Keep a flat battery from rattling under the lid of a toy quadcopter. The battery is a soft lithium pouch of 13 g whose flat top measures 21 x 33 mm. It swells with age and must never be pressed by anything hard.

Taking the centre of that top face as datum, with y along the 33 mm side, the lid above has ribs 0.8 mm wide whose edges lie 2.7 mm over the pouch:
- two running lengthwise at x ±4
- three running across at y -14.8, 0.7 and 16.3

In a drop the battery pushes with 13 N. A parent changes it at home, so your part should come and go with the battery and not get lost. It is fitted to 100,000 craft a year.

The gap is 2.7 mm and must be filled softly, today and when the pouch has swollen. Sponge 4 mm thick is squeezed by 1.3 mm, a third of its thickness, so it holds the cell and can still give way.

In plan it is 12 x 26 mm. The width takes in both lengthwise ribs with 1.6 mm to spare outside each, so neither rib can slip off the edge and touch the pouch. The length fits between the two outer cross ribs, and the middle one presses on it too.

It is cut on a steel-rule die from self-adhesive sheet and stuck to the cell, so they are changed together. The 2 mm corners suit a bent rule. How well it holds 13 N in a drop remains to be tested.

CAD program (CadQuery, mm):

```python
"""Cell pad."""

import cadquery as cq

CELL_PAD_SIZE, CELL_PAD_R = (12, 26, 4), 2
size = CELL_PAD_SIZE
r = CELL_PAD_R

pad = (
    cq.Workplane("XY")
    .box(*size, centered=(True, True, False))
    .edges("|Z")
    .fillet(r)
)

result = pad
```
